Please close this toy gearbox from the +x side. It must go on blind over three loose-standing pins. Millimetres from the ball's centre, x along the arm shaft, places (y, z).

Joint at x = -5, outline corners (17, 17), (-22, 17), (-29.5, 3), (-29.5, -29), (-20, -40.2), (17, -40.2), rounded in that order to radii of 16.5, 6, 6, 6, 6 and 12. The base's screw bosses, 4.6 across, end at x = 3.5 at (-17, 9.5), (11.8, -14.5), (-20.6, -31.4).

Pins, 2 across, at (-16.4, -6), (-16.4, -18.5), (-7.6, -27.3), tips at x = 4.7, -0.9, -3.9; their gears end at x = 1.8, -3.8, -6.8. On the shaft a 28.9 mm gear turns from x = -3.8 to 1.2 and a 22 mm clutch from x = 1.2 to 15.5, followed by an 8.5 x 4.8 journal. Motor at (4.9, -27.3): 20.1 across, 15.1 over flats facing ±y, rear at x = 17.8, with a 6.1 mm bearing that stands out 1.5, terminals 6.6 above and below its axis.

One shell boss, 4.6 across, ends at y = 9.6, x = 21.3, z = 9.5. All four bosses take 2.3 x 8 tapping screws. Guard leads from the shaft to x = 33. Yearly: 200,000.

Lining up with three pins at once is the hard part. At two of the screws the cover has funnels that reach 4 mm in from the floor. They take the base's bosses while the halves are still 5 mm apart; the pins enter only at 2.7 mm, into holes with wide lead-ins.

The cover is ABS, moulded along x, with one core for bearing, pin holes, clutch room and motor pocket, so these keep their places. The floor is at x = 2.5 with 1.6 mm walls. The clutch turns in a 24 mm room that ends at x = 15.7, where the bearing bore begins. An 11 mm tube carries on to x = 33 around the shaft.

The motor's pocket leaves the can 0.1 to 0.2 mm a side and copies its flats, so the can cannot turn. A slot in its end lets the rear bearing and terminals through. A forked lug sits over the shell's boss.

The part in CadQuery (millimetres):

```python
"""Gearbox cover."""

import cadquery as cq
from math import cos, hypot, radians, sin, tan

DRAFT = 1
RIB_DRAFT = 0.6
FAR = 70  # beyond every piece
FIT = 0.1  # play a side between mouldings
CLEAR_D = 2.5
BOSS_D = 4.6
SEAT_T = 1.6
PINION_TEETH, WHEEL_TEETH, FINE, COARSE = 10, 40, 0.5, 0.7
TRAIN = [(COARSE, 200), (FINE, 270), (FINE, 315), (FINE, 0)]  # from the arm shaft to the motor: module, and the way to the next axis
AXES = [(0, 0)]
for module, way in TRAIN:
    centres = module * (PINION_TEETH + WHEEL_TEETH) / 2
    AXES.append((AXES[-1][0] + centres * cos(radians(way)), AXES[-1][1] + centres * sin(radians(way))))
PINS, MOTOR_AT = AXES[1:4], AXES[4]
LEVEL, WHEEL_W, END_PLAY = 3, 2.4, 0.2
WHEEL_X = [-6.8 - k * LEVEL for k in range(3)]
PINION_L = [6.2, 3.6, 3.6]
PIN_D = 2
PIN_ENTRY = 2.7
PIN_BOSS_D = 4.2
PIN_TIP_X = [x + WHEEL_W + length + END_PLAY + PIN_ENTRY for x, length in zip(WHEEL_X, PINION_L)]
MOTOR_X = -7.2
OUTPUT_X = -3.8
OUTPUT_W = 5
CLUTCH_T = 1.8
CLUTCH_SPRING_L = 11
SLEEVE_D = 8.5
COLLAR_T = 1.5
BEARING_PLAY = 0.2
CLUTCH_X = OUTPUT_X + OUTPUT_W
COLLAR_X = [OUTPUT_X - COLLAR_T / 2, CLUTCH_X + CLUTCH_T + CLUTCH_SPRING_L + COLLAR_T / 2]
CASE = [(17, 17, 16.5), (-22, 17, 6), (-29.5, 3, 6), (-29.5, -29, 6), (-20, -40.2, 6), (17, -40.2, 12)]  # (y, z, corner radius)
CASE_WALL = 1.6
CASE_SPLIT = -5
CASE_FLOOR = 2.5
CASE_SCREWS = [(-17, 9.5), (11.8, -14.5), (-20.6, -31.4)]
CASE_PILOT = 1
CASE_PAD_D = 7
CASE_GUIDES, GUIDE_D, GUIDE_L = [0, 2], 7.4, 4  # at these screws, funnels in the cover line the halves up before the pins enter
CLUTCH_ROOM_D = 24
GUARD_X, GUARD_D = 33, 11  # tubes keep the leads off the turning shaft
CLUTCH_ROOM_X = COLLAR_X[1] + COLLAR_T / 2 + END_PLAY
LUGS, LUG_Y, LUG_W, LUG_SINK = [(-21.3, 9.5), (-21.3, -19), (21.3, 9.5)], 8, 7.4, 1.2  # (x, z)
MOTOR_D = 20.1
MOTOR_FLATS = 15.1
MOTOR_L = 25
MOTOR_TAB_AT = 6.6
MOTOR_BOSS_D = 6.1


def slope(angle):
    return tan(radians(angle))


def rod_x(at, start, end, diameter, draft=0.0):
    """A round boss or hole of that diameter at its start, which widens by the draft."""
    length = abs(end - start)
    origin, way = cq.Vector(start, *at), cq.Vector(1 if end > start else -1, 0, 0)
    if not draft:
        return cq.Solid.makeCylinder(diameter / 2, length, origin, way)
    return cq.Solid.makeCone(diameter / 2, diameter / 2 + length * slope(draft), length, origin, way)


def mouth_x(at, x, way, diameter, depth):
    """The lead-in of a hole along x; way points into the piece."""
    return cq.Solid.makeCone(diameter / 2 + depth, diameter / 2 - depth, 2 * depth, cq.Vector(x, *at), cq.Vector(way, 0, 0))


def block(plane, width, height, length):
    """A rectangular rib, which widens by the draft."""
    spread = 2 * length * slope(RIB_DRAFT)
    return (
        cq.Workplane(plane)
        .rect(width, height)
        .workplane(offset=length)
        .rect(width + spread, height + spread)
        .loft()
    )


def case_outline(grow):
    """The case's outline in (y, z), moved outward by grow."""
    flat = [cq.Vector(y, z, 0) for y, z, _ in CASE]
    moved = []
    for before, here, after in zip(flat[-1:] + flat[:-1], flat, flat[1:] + flat[:1]):
        one, two = [(b - a).normalized().cross(cq.Vector(0, 0, 1)) for a, b in ((before, here), (here, after))]
        moved.append(here + (one + two) * (grow / (1 + one.dot(two))))
    sides = [cq.Edge.makeLine(a, b) for a, b in zip(moved, moved[1:] + moved[:1])]
    face = cq.Face.makeFromWires(cq.Wire.assembleEdges(sides))
    for y, z, radius in CASE:
        face = face.fillet2D(radius + grow, [min(face.Vertices(), key=lambda v: hypot(v.X - y, v.Y - z))])
    return face.outerWire()


def tray(inset, floor):
    """A gearbox half's tray from the split to its floor, so far inside the outer wall."""
    sections = [
        case_outline(-inset - (x - CASE_SPLIT) * slope(DRAFT)).moved(cq.Location(cq.Plane((x, 0, 0), (0, 1, 0), (1, 0, 0))))
        for x in (CASE_SPLIT, floor)
    ]
    return cq.Workplane(obj=cq.Solid.makeLoft(sections, True))


def motor_pocket(grow, start, end, draft=RIB_DRAFT):
    """The motor's round with two flats, which widens from start to end."""
    y, side = MOTOR_AT[0], MOTOR_FLATS / 2 + grow
    wide = side + abs(end - start) * slope(draft)
    flats = (
        cq.Workplane("XY")
        .polyline([(start, y - side), (end, y - wide), (end, y + wide), (start, y + side)])
        .close()
        .extrude(FAR, both=True)
    )
    return cq.Workplane(obj=rod_x(MOTOR_AT, start, end, MOTOR_D + 2 * grow, draft)).intersect(flats)


def case_guide(at):
    """A sleeve round one of the cover's pilots; where it comes near the wall, it is joined to it."""
    centre = cq.Vector(*at, 0)
    near = min(case_outline(-CASE_WALL).positions([k / 400 for k in range(400)]), key=lambda p: (p - centre).Length) - centre
    start, end = CASE_FLOOR - GUIDE_L, CASE_FLOOR + 0.5
    guide = cq.Workplane(obj=rod_x(at, start, end, GUIDE_D, RIB_DRAFT))
    if near.Length < GUIDE_D / 2 + 1:
        reach = near.Length + CASE_WALL / 3
        middle = centre + near.normalized() * (reach / 2)
        plane = cq.Plane((start, middle.x, middle.y), (0, near.x, near.y), (1, 0, 0))
        guide = guide.union(block(plane, reach, GUIDE_D - 1, end - start))
    return guide


def lug(at, root):
    """A forked foot that drops over a boss of the rear shell."""
    x, z = at
    tip, thick = x + 3.4, SEAT_T + LUG_SINK - FIT
    foot = block(cq.Plane((tip, LUG_Y + FIT / 2 + thick / 2, z), (0, 1, 0), (-1, 0, 0)), thick, LUG_W, tip - root)
    for width, start in ((CLEAR_D, LUG_Y - 1), (BOSS_D + 2 * FIT, LUG_Y + SEAT_T)):
        wide = width / 2 + 6 * slope(2 * DRAFT)
        foot = foot.cut(
            cq.Workplane("XZ", origin=(x, start, z))
            .moveTo(0, width / 2)
            .threePointArc((-width / 2, 0), (0, -width / 2))
            .lineTo(6, -wide)
            .lineTo(6, wide)
            .close()
            .extrude(-6)
        )
    return foot


floor, motor_end = CASE_FLOOR + CASE_WALL, MOTOR_X + MOTOR_L + END_PLAY
half = (
    tray(0, floor)
    .union(rod_x((0, 0), CLUTCH_ROOM_X + CASE_WALL, floor - 0.5, CLUTCH_ROOM_D + 2 * CASE_WALL, DRAFT))
    .union(rod_x((0, 0), GUARD_X, CLUTCH_ROOM_X + 0.5, GUARD_D, RIB_DRAFT))
    .union(motor_pocket(CASE_WALL, motor_end + CASE_WALL, CASE_FLOOR + 0.5))
)
for at in LUGS:
    if at[0] > 0:
        half = half.union(lug(at, floor - 0.5))
for at in CASE_SCREWS:
    half = half.union(rod_x(at, floor + CASE_PILOT, floor - 0.5, CASE_PAD_D, DRAFT))
half = half.union(rod_x(PINS[0], PIN_TIP_X[0] + 1.5, floor - 0.5, PIN_BOSS_D, DRAFT))

half = half.cut(tray(CASE_WALL, CASE_FLOOR))
half = half.cut(rod_x((0, 0), CLUTCH_ROOM_X, CASE_FLOOR - 0.5, CLUTCH_ROOM_D, DRAFT))

# the shaft's bearing, which runs on through its guard tube, and its lead-in
collar, diameter = COLLAR_X[1] + COLLAR_T / 2, SLEEVE_D + BEARING_PLAY
half = half.cut(rod_x((0, 0), collar - 1, GUARD_X + 1, diameter + 0.03, -RIB_DRAFT))
half = half.cut(mouth_x((0, 0), collar + END_PLAY, 1, diameter, 0.4))

half = half.cut(motor_pocket(0.02, motor_end, CASE_FLOOR - 0.5))
half = half.cut(motor_pocket(0, CASE_FLOOR + 1, CASE_FLOOR, 35))  # its lead-in
half = half.cut(  # the motor's rear bearing and terminals pass, with capacitor and leads on
    cq.Workplane("YZ", origin=(motor_end - 1, *MOTOR_AT))
    .rect(MOTOR_BOSS_D + 2 * FIT, 2 * MOTOR_TAB_AT + 3)
    .extrude(CASE_WALL + 2)
    .edges("|X")
    .fillet(1)
)

for at, tip in zip(PINS, PIN_TIP_X):
    half = (
        half.union(rod_x(at, tip - PIN_ENTRY, CASE_FLOOR + 0.5, PIN_BOSS_D, RIB_DRAFT))
        .cut(rod_x(at, tip + 0.3, tip - PIN_ENTRY, PIN_D + 0.03))
        .cut(mouth_x(at, tip - PIN_ENTRY, 1, PIN_D, 0.5))
    )

for k, at in enumerate(CASE_SCREWS):  # the base's bosses enter these pilots
    mouth = CASE_FLOOR - GUIDE_L * (k in CASE_GUIDES)
    if k in CASE_GUIDES:
        half = half.union(case_guide(at))
    half = (
        half.cut(rod_x(at, CASE_FLOOR + CASE_PILOT, mouth, BOSS_D + FIT, 3))
        .cut(mouth_x(at, mouth, 1, BOSS_D + FIT + 2 * (CASE_FLOOR + CASE_PILOT - mouth) * slope(3), 0.4))
        .cut(rod_x(at, CASE_FLOOR, floor + 2, CLEAR_D))
    )

result = half
```
